- Top plate of a free-standing machine base that is not fastened to the floor. Its weight helps against tipping.
- Datum: centre of the plate's underside, x across, y along the fork pockets.
- A column foot, 520 mm square, stands on top. Four M20 bolts on a 440 mm square pass through into two ballast slabs underneath, 340 x 800 mm, centred at x = ±250.
- Also underneath: a 120 mm wide spine along x = 0, pocket walls at x = ±438 to ±446, and four 40 mm foot posts at (±500, ±540).
- Round the edge: a skirt, 1,052 x 1,142 mm inside, with 16 mm inner corner radius. Its two halves close in from both ends along y.
- Load: 2.5 kN m of tilting moment from the column, in any direction.
- Dry, powdery hall. 60 a year.

The plate has to spread the column's moment and be heavy, so plain S235 does, 12 mm thick. At 1,051.6 x 1,142 mm it weighs 113 kg, and all of that works against tipping.

It is laser cut, welded in and powder coated. The only holes are four of 22 mm, which clear the M20 bolts. With the moment square to one side, two bolts share 2.5 kN m over 440 mm, or 2.8 kN each. The worst case is a moment along a diagonal: one bolt then takes it over 622 mm, or 4.0 kN, which is still little for an M20. They pull on the slabs below, so the deck is clamped between slab and foot and carries no thread.

Across x the plate is 0.4 mm smaller than the skirt's inside, so that the halves slide along it. Along y it needs no play, because the skirt's halves close up against it. The corners have 17 mm radius, which keeps them off the skirt's 16 mm bends.

The part in CadQuery (millimetres):

```python
"""Deck."""

import cadquery as cq

BASE_X = 1060
BASE_Y = 1150
DECK_T = 12
SKIRT_T = 4
SKIRT_R = 16
FOOT_PITCH = 440
WELD_GAP = 0.4          # the plate's play across x inside the skirt that it is welded to


deck = (
    cq.Workplane("XY")
    .box(BASE_X - 2 * SKIRT_T - WELD_GAP, BASE_Y - 2 * SKIRT_T, DECK_T, centered=(True, True, False))
    .edges("|Z")
    .fillet(SKIRT_R + 1)
    .faces(">Z")
    .workplane(origin=(0, 0, DECK_T))
    .rarray(FOOT_PITCH, FOOT_PITCH, 2, 2)
    .hole(22)
)

result = deck
```
